A sensor table's shaft is locked by a pin on a steel ring, the armature. Your part is the fixed magnet body that draws the armature back, and it also holds the shaft's floating bearing. Heights are from the shaft's mounting face, outward.

- Drum: 26 mm bore to 11 mm, a ledge, then a 38 mm bore; four M2 at 15.5 mm radius, at 45°.
- Bearing 12 x 21 x 5 mm from 3.5 mm, free to slide, with a wave spring 1.2 mm high behind it.
- Coil: 19.2 to 24.8 mm across, 12.2 to 16.3 mm high; terminal 1.5 mm wide, from 15 mm up, its middle 1.7 mm clockwise of the 0° line, seen from outside.
- Hall switch, 3 x 2 mm and 1.3 mm high, glued to the body beside the terminal: from 15 mm up, at 15.5 mm along the 0° line and 1.2 mm to its other side.
- Armature: 36.5 mm across, lands at 16.5 mm, moves 0.8 mm out; its 15.95 mm guide slides on the axis.
- Four springs, 2.5 mm across and 4 mm long when compressed, push it out.
- A 3 mm stop pin at 15.5 mm radius, 70°, takes 320 N sideways at 21 mm. Its foot stands in a 3.03 mm hole, 3.3 mm deep, in the drum's ledge.

It must let go cleanly when the current stops. Yearly need: 100.

The body has to lead magnetic flux round the coil, so it is soft free-cutting steel, nickel-plated against rust. Spigot and bearing seat are turned in one chucking. The coil groove, pockets and notch are milled.

The groove, 19 to 25 mm across, leaves an inner pole and an outer one. The inner pole stands 0.15 mm lower, so the armature never closes on it and leftover magnetism cannot hold it. The inner pole's 16 mm bore guides the armature over 6.65 mm with 0.05 mm of play.

Four spring pockets, 2.8 mm across and 4 mm deep, lie evenly on 15.5 mm radius between the screws. The springs' sum thus acts on the axis, as the magnet's pull does.

The bearing seat is 21.02 mm, loose enough to slide. The stop pin is pressed into a 2.98 mm hole through the full 5.5 mm flange, and its foot in the drum keeps the body from turning. A 5 mm notch lets the terminal out and holds the Hall switch.

The model, in CadQuery:

```python
"""Magnet shell."""

import math
import cadquery as cq

EDGE = 0.3  # edge break and lead-in
CLEAR = {2: 2.2, 2.5: 2.7, 3: 3.4, 4: 4.5}
COUNTERBORE = {2: 4.2, 3: 6}
DRUM_FLOOR = 11
DRUM_SEAT = 26
HOUSING_SCREW_R = 15.5
HOUSING_GRIP = 1.2
PILOT_PLAY = 0.02  # on the spigot's diameter
BEARING_B = 5
BEARING_Z = 3.5
RIB_Z = BEARING_Z + BEARING_B
HOUSING_D = 37
FLOATING_SEAT = 21.02
SHELL_TOP, SHELL_BORE, WAVE_H = 16.5, 16, 1.2
COIL_IN, COIL_OUT, COIL_Z = 19, 25, 12.2
POLE_GAP = 0.15  # the inner pole stands back, so that remanence holds the armature with only 0.15 N
LEAD_NOTCH_W, LEAD_NOTCH_Z = 5, 15
SPRING_L = 4
SPRING_POCKET_D = 2.8
SPRING_R, SPRING_ANGLE = 15.5, 22.5
STOP_R = 15.5
STOP_ANGLE = 70
STOP_PIN_PRESS = 2.98


def polar(radius, angle):
    return radius * math.cos(math.radians(angle)), radius * math.sin(math.radians(angle))


def square(radius, start=45):
    """Four places on a bolt circle."""
    return [polar(radius, start + 90 * k) for k in range(4)]


SPRINGS = square(SPRING_R, SPRING_ANGLE)
STOP_AT = polar(STOP_R, STOP_ANGLE)


def half_section(*points):
    """A (radius, height) outline to revolve about z."""
    return cq.Workplane("XZ").polyline(points).close()


def cartridge(top, *inside):
    """A steel insert for a drum: spigot, flange and the bearing seat; inside runs from the top down to that seat."""
    spigot, seat = (DRUM_SEAT - PILOT_PLAY) / 2, inside[-1][0]
    return (
        half_section((seat, BEARING_Z + EDGE), (seat + EDGE, BEARING_Z), (spigot - EDGE, BEARING_Z), (spigot, BEARING_Z + EDGE), (spigot, DRUM_FLOOR),
                     (HOUSING_D / 2, DRUM_FLOOR), (HOUSING_D / 2, top - EDGE), (HOUSING_D / 2 - EDGE, top), *inside)
        .revolve(360, (0, 0, 0), (0, 1, 0))
        .copyWorkplane(cq.Workplane("XY", origin=(0, 0, top)))
        .pushPoints(square(HOUSING_SCREW_R))
        .cboreHole(CLEAR[2], COUNTERBORE[2], top - DRUM_FLOOR - HOUSING_GRIP, top - DRUM_FLOOR)
    )


floor, pole, bore = RIB_Z + WAVE_H, SHELL_TOP - POLE_GAP, SHELL_BORE / 2
lead_notch = (
    cq.Workplane("XY", origin=(COIL_OUT / 2 - 1, 0, LEAD_NOTCH_Z))
    .box(HOUSING_D, LEAD_NOTCH_W, SHELL_TOP, centered=(False, True, False))
)
shell = (
    cartridge(SHELL_TOP, (COIL_OUT / 2, SHELL_TOP), (COIL_OUT / 2, COIL_Z), (COIL_IN / 2, COIL_Z), (COIL_IN / 2, pole),
              (bore, pole), (bore, floor), (FLOATING_SEAT / 2, floor))
    .cut(lead_notch)
    .copyWorkplane(cq.Workplane("XY", origin=(0, 0, SHELL_TOP)))
    .pushPoints(SPRINGS)
    .hole(SPRING_POCKET_D, SPRING_L)
    .pushPoints([STOP_AT])
    .hole(STOP_PIN_PRESS, SHELL_TOP - DRUM_FLOOR)
)

result = shell
```
